Grip the end of a toothed belt from below and pass its pull, up to 750 N, into the tensioner block above it. Measure y inward from the block's outer face and z from the land between the belt's teeth.
- Belt: STD 5M, 25 wide, 5 mm pitch, teeth 1.9 high pointing down, first tooth at y 4. Its back is at z 1.4, give or take 0.2.
- Block: two M3 screws come down through the belt at x ±7.5, y 21.5. Behind the belt's end, from y 41.5 to 45, it has two rebates 2.5 deep in its underside, with a 5 mm wide foot between them that goes further down. The block is 23.5 wide, and the rebates' corners beside the foot have a radius of 2.1.
- A fixed floor lies at z -6.5 and must not be touched, whatever the belt's thickness.

Two to an axis, 600 a year. The belt must not creep or wander sideways.

Teeth carry the pull, so I give the belt eight grooves: 94 N a tooth. They are 3 mm wide and 1.9 deep at 5 mm pitch, and the last runs on to the heel. The ridges press 0.1 mm into the belt.

From clamp to block the force goes through the heel. It rises behind the belt's end and hooks 2 mm into the block's rebates, bearing on about 25 mm², which is 30 MPa. The rebates are 2.5 deep, so the hooks never bottom, and the screws squeeze a thin belt as well as a thick one. A notch 11 mm wide splits the heel and lets the foot through.

The body is 6 mm thick, which leaves 0.6 mm over the floor and 4.1 mm for the M3 threads below the grooves. Threads that short want steel: bright flat bar in stainless 303, sawn, milled and tumbled. The front starts 0.7 mm behind the block's face, so the first ridge fits between two teeth.

The part in build123d (millimetres):

```python
"""Belt clamp; y = 0 is the block's outer face and inward is -y. z = 0 is the top of the ridges, 0.1 above the land between the belt's teeth."""

import math
from build123d import *

CLEAR = {3: 3.4, 4: 4.5, 5: 5.5}
BREAK = 0.3  # edges and the mouths of fits
BELT_W, BELT_PITCH = 25, 5
BELT_BACK, BELT_LAND = 0.96, 0.48  # outside and inside the pitch line
TEETH = 32
FEED = TEETH * BELT_PITCH  # travel for one turn
PITCH_R = FEED / (2 * math.pi)
AXIS_Z = 40
BELT_TOP = AXIS_Z + PITCH_R + BELT_BACK
TENSIONER_L = 45
CLAMP_T, CLAMP_TEETH, CLAMP_FIRST, CLAMP_FRONT = 6, 8, 4, 0.7  # the clamp begins behind the face, so that its first ridge fits between two teeth
CLAMP_GROOVE_R, CLAMP_GROOVE_DEPTH = 1.5, 1.9
CLAMP_SQUEEZE = 0.1  # its ridges press this far into the belt
CLAMP_Z = BELT_TOP - BELT_BACK - BELT_LAND + CLAMP_SQUEEZE
JAW_L, HOOK_H = 41.5, 2  # behind the belt's end the clamp's heel hooks into the tensioner, on both sides of the foot
NOTCH_W = 11
HOOK_R = 2.1
HEEL_TOP = BELT_TOP + HOOK_H - CLAMP_Z
CLAMP_SCREW_X = 7.5
BELT_END_PLAY = 0.5
CLAMP_GROOVES = [-CLAMP_FIRST - k * BELT_PITCH for k in range(CLAMP_TEETH)]
CLAMP_SCREWS = [(s * CLAMP_SCREW_X, CLAMP_GROOVES[3] - BELT_PITCH / 2) for s in (-1, 1)]  # behind the fourth tooth
NOTCH_L = TENSIONER_L - JAW_L + BELT_END_PLAY

last = CLAMP_GROOVES[-1] + CLAMP_GROOVE_R  # the last groove runs on to the heel
with BuildPart() as clamp:
    with BuildSketch(Plane.YZ) as side:
        Polygon((-CLAMP_FRONT, 0), (-JAW_L, 0), (-JAW_L, HEEL_TOP), (-TENSIONER_L, HEEL_TOP), (-TENSIONER_L, -CLAMP_T), (-CLAMP_FRONT, -CLAMP_T), align=None)
        with Locations(*[(y, 0) for y in CLAMP_GROOVES[:-1]]):
            SlotOverall(2 * CLAMP_GROOVE_DEPTH, 2 * CLAMP_GROOVE_R, rotation=90, mode=Mode.SUBTRACT)
        with Locations(((last - JAW_L) / 2, 0)):
            RectangleRounded(last + JAW_L, 2 * CLAMP_GROOVE_DEPTH, CLAMP_GROOVE_R, mode=Mode.SUBTRACT)
        chamfer([v for v in side.vertices() if abs(v.Y) < 0.01 and v.X > 1 - JAW_L], BREAK)  # the ridges clear the roots of the belt's teeth
    extrude(amount=BELT_W / 2, both=True)
    with BuildSketch():  # notch for the tensioner's foot
        with Locations((0, -TENSIONER_L)):
            RectangleRounded(NOTCH_W, 2 * NOTCH_L, HOOK_R)
    extrude(amount=CLAMP_T, both=True, mode=Mode.SUBTRACT)
    with Locations(*CLAMP_SCREWS):
        CounterBoreHole(3 / 2, CLEAR[3] / 2, CLAMP_GROOVE_DEPTH)  # M3

result = clamp.part
```
